A folded hood of 2 mm aluminium 5052-H32 covers a roller brush. It needs its two ends closed against spray, with one part for either end. Coordinates (x, z) are from the centre of the head's 20 x 40 rail.

- Inside of the hood: (11.3, 20), (21.3, 57.3), (37.1, 79.9), (66.2, 100.3), (168, 100.3), (168, 60).
- The brush's 18 mm shaft passes at (95, 8). The hood must lift straight off, upward, with the brush in place.
- M4 joints to the head's end plates: (22, 12) and (62, 12) at both ends, and (73, -1) at one. At one end the screws pass into threads beyond; at the other this part must hold the thread.
- M4 threads for rubber flaps: (72, 59), (87, 46), (118, 67), (158, 67).
- Hood and shocks: 50 N an end.
- 800 a year.

The hood is welded sheet, so its end is a flat blank of 1.5 mm 5052-H32, laser-cut, welded in from outside and coated with it.

The upper edge follows the hood's inside. The lower edge is open round the shaft: from x = 80 outward the plate stops at z = 30 or higher, so nothing lies under the shaft and the hood lifts off. The nearest edge is 15 mm from the shaft's axis, which leaves 6 mm of air. Beside the rail the plate stops 2.8 mm short.

All seven holes are 5.4 mm. That size takes an M4 clinch nut where this sheet must hold the thread, and lets an M4 screw through where the thread is beyond. One blank thus serves both ends.

With 50 N on two M4 screws, the bearing stress is 25 / (4 x 1.5), about 4 MPa.

The model, in build123d:

```python
"""Hood end, drawn flat from the rail's centre: x is the brief's x, y is the brief's z, and the thickness runs along z."""

from math import acos, cos, radians, sin, tan
from build123d import *

THIN = 1.5
RAIL_W = 20
RAIL_H = 40
HOOD_LIP = 170
LIP_BOTTOM = 60
HOOD_T = 2
HOOD_FACETS = [(38, 75), (28, 55), (36, 35)]  # length, slope
CAP_SCREWS, FLAP_SCREWS, WRAP_SCREWS, ARM_SCREW = [(22, 12), (62, 12)], [(72, 59), (87, 46)], [(118, 67), (158, 67)], (73, -1)
CLINCH = {3: (4.2, 6.3, 1.5), 4: (5.4, 7.9, 2), 6: (8.7, 11, 4)}  # hole, body, height
Z = Vector(0, 0, 1)


def outline(corners, plane=Plane.XY):
    """A face through corners (x, y), or (x, y, radius) where one is rounded."""
    points, runs = [Vector(c[0], c[1]) for c in corners], []
    for k, corner in enumerate(corners):
        p = points[k]
        if len(corner) == 2:
            runs.append([p])
            continue
        a, b = (points[k - 1] - p).normalized(), (points[(k + 1) % len(points)] - p).normalized()
        half, r = acos(a.dot(b)) / 2, corner[2]
        runs.append([p + a * (r / tan(half)), p + (a + b).normalized() * (r / sin(half) - r), p + b * (r / tan(half))])
    edges = []
    for run, following in zip(runs, runs[1:] + runs[:1]):
        if len(run) == 3:
            edges.append(Edge.make_three_point_arc(*run))
        if (following[0] - run[-1]).length > 1e-6:
            edges.append(Edge.make_line(run[-1], following[0]))
    face = Face(Wire(edges))
    return plane * (face if face.normal_at().Z > 0 else -face)


def beside(line, by):
    """The corners of a polyline moved to its left, each with the way that the line turns there."""
    points = [Vector(*p) for p in line]
    ways = [(b - a).normalized() for a, b in zip(points, points[1:])]
    moved = []
    for p, a, b in zip(points, ways[:1] + ways, ways + ways[-1:]):
        q = p + Z.cross(a + b) * (by / (1 + a.dot(b)))
        moved.append((q.X, q.Y, round(a.cross(b).Z, 6)))
    return moved


HOOD_LINE = [(1 - RAIL_W / 2, (RAIL_H + HOOD_T) / 2), (RAIL_W / 2 + 0.5, (RAIL_H + HOOD_T) / 2)]
for run, slope in HOOD_FACETS:
    HOOD_LINE.append((HOOD_LINE[-1][0] + run * cos(radians(slope)), HOOD_LINE[-1][1] + run * sin(radians(slope))))
HOOD_LINE += [(HOOD_LIP - HOOD_T / 2, HOOD_LINE[-1][1]), (HOOD_LIP - HOOD_T / 2, LIP_BOTTOM)]

inside = beside(HOOD_LINE, -HOOD_T / 2)
heel = inside[1][0] + 1.5
with BuildPart() as end:
    roof = [(x, z, HOOD_T) for x, z, _ in inside[2:-1]]
    start = (heel, inside[1][1] + 1.5 * tan(radians(HOOD_FACETS[0][1])))
    extrude(outline([(heel, 4, 2), start, *roof, inside[-1][:2], (132, LIP_BOTTOM - 2, 6), (112, 34, 8), (80, 30, 8), (80, -8, 4), (64, -8, 4), (56, 4, 4)]), amount=THIN)
    with Locations(*CAP_SCREWS, *FLAP_SCREWS, *WRAP_SCREWS, ARM_SCREW):
        Hole(CLINCH[4][0] / 2)

result = end.part
```
